A cover closes each hollow end of a small robot's idler wheel, and takes the wheel's side thrust. Distances are outward from the wheel's mid-plane.
- Wheel: a 39.4 mm seat from 14.3 to 16.8 mm, with stops at 14.3 mm. Its hub ends at 4.8 mm in a land 7.2 mm across, and is 0.6 mm lower outside that.
- A fixed sleeve, 5 mm across, runs through the middle to 6.5 mm. There a fixed part 7 mm across begins and continues outward. The wheel needs 0.2 mm of end play against it.
- The cover must stay in the wheel before the axle is fitted, and press in by hand.
- The outer face is on show and must be clean.
- Nothing beyond 17.5 mm.
- 80,000 a year.

Side thrust passes through a floor 1.5 mm thick, clamped by nothing. It rests on the hub at 4.8 mm and ends at 6.3 mm, 0.2 mm short of the fixed part. A 5.2 mm eye clears the sleeve, and a deep bore, 8 mm at its mouth, clears the 7 mm part.

From there the dish opens outward to its rim, with walls of about 1.5 mm. The rim is 39.0 mm across, 0.2 mm clear all round. Only three upright ridges touch the seat, each with a pointed 60° crest, 0.15 mm too large in radius. Dish and seat, both moulded, can each be off by about 0.05 mm in radius, so the ridges bite by 0.05 to 0.25 mm and always hold the dish. Plain nubs 0.04 mm too large would leave some dishes 0.06 mm loose, to drop out before the axle is fitted.

The crests crush under the thumb. At the deepest bite each is flattened 0.29 mm wide and 1.4 mm long, over about 0.4 mm². At 80 MPa, about twice the yield strength of ABS, and a friction of 0.4, the three take about 3 × 0.4 × 80 × 0.4 = 38 N to press in. The rim stays at least 0.1 mm clear, which leaves room for the crushed plastic; with 0.1 mm less play that room could close to nothing.

It is moulded in ABS with a pin gate under the floor, so the face and rim stay clean. The gate's mark stands over the hub's lower step. A collar and six small studs dress the hub.

The model, in FreeCAD:

```python
"""Idler dish. Its floor lies on the wheel's hub, so the axle keeps it in; its ridges centre it, and hold it until the wheel is fitted."""

import FreeCAD as App
import Part
from FreeCAD import Vector
from math import cos, radians, sin, tan

DRAFT = 1
SLOPE = tan(radians(DRAFT))
IDLER_HALF = 17.5
DISH_R, DISH_SEAT, DISH_EDGE, DISH_CENTRE, DISH_WALL = 19.7, 14.3, 16.8, 13.2, 1.5
DISH_PLAY, RIDGES, RIDGE_ANGLE, RIDGE_BITE = 0.2, 3, 60, 0.15  # the dish's rim is clear of the wheel's seat, with room for crushed plastic, and only its ridges press
DISH_PAD_R, DISH_COLLAR_R, DISH_BORE_R, DISH_COLLAR_TOP = 7.2, 5, 4, 14.6
DISH_STUDS, DISH_STUD_R = 6, 6.2
BEARING_HALF = 4.8
THRUST_HALF = BEARING_HALF + DISH_WALL  # the outer face of the dish's floor, which runs against the fixed 7 mm part
IDLER_BORE = 5.2
ORIGIN, AXIS = Vector(0, 0, 0), Vector(0, 0, 1)


def outline(points):
    """A closed polygon on the XZ plane: the half section of a round piece."""
    corners = [Vector(x, 0, z) for x, z in points]
    return Part.Face(Part.makePolygon(corners + corners[:1]))


r, pad, eye = DISH_R - DISH_PLAY, DISH_CENTRE + 0.4, IDLER_BORE / 2
lean = SLOPE * (DISH_COLLAR_TOP - THRUST_HALF)
crest = DISH_R + RIDGE_BITE
half_base = (crest - r + 1) * tan(radians(RIDGE_ANGLE / 2))
section = [Vector(crest, 0, 0), Vector(r - 1, half_base, 0), Vector(r - 1, -half_base, 0), Vector(crest, 0, 0)]
ridge = Part.Face(Part.makePolygon(section)).extrude(Vector(0, 0, IDLER_HALF))  # rooted in the rim
# The ridges are cut from this ring, whose slope leads them into the seat
lead_in = [(r - 0.5, DISH_SEAT + 0.8), (r - 0.05, DISH_SEAT + 0.8), (crest + 0.1, DISH_SEAT + 1.8), (crest + 0.1, DISH_EDGE), (r - 0.5, DISH_EDGE)]
ring = outline(lead_in).revolve(ORIGIN, AXIS, 360)
ridges = [ring.common(ridge.rotated(ORIGIN, AXIS, (180 + 360 * i) / RIDGES)) for i in range(RIDGES)]

dish = outline([(DISH_BORE_R, DISH_COLLAR_TOP), (DISH_COLLAR_R, DISH_COLLAR_TOP), (DISH_COLLAR_R, pad), (DISH_PAD_R, pad),
                (DISH_PAD_R, DISH_CENTRE), (r - 1, DISH_EDGE), (r, DISH_EDGE), (r, DISH_SEAT + 0.8), (r - 0.5, DISH_SEAT),
                (r - DISH_WALL, DISH_SEAT), (r - DISH_WALL, DISH_EDGE - DISH_WALL - 0.3), (DISH_PAD_R, DISH_CENTRE - DISH_WALL),
                (DISH_COLLAR_R + 0.3, DISH_CENTRE - DISH_WALL), (DISH_COLLAR_R + 0.3 - lean, BEARING_HALF),
                (eye + 0.3, BEARING_HALF), (eye, BEARING_HALF + 0.3), (eye, THRUST_HALF - 0.15), (eye + 0.15, THRUST_HALF),
                (DISH_BORE_R - lean, THRUST_HALF)]).revolve(ORIGIN, AXIS, 360)

studs = []
for i in range(DISH_STUDS):
    angle = radians(360 * i / DISH_STUDS)
    studs.append(Part.makeCone(0.65, 0.5, 0.7, Vector(DISH_STUD_R * cos(angle), DISH_STUD_R * sin(angle), pad)))

result = dish.multiFuse(ridges + studs).removeSplitter()
Part.show(result)
```
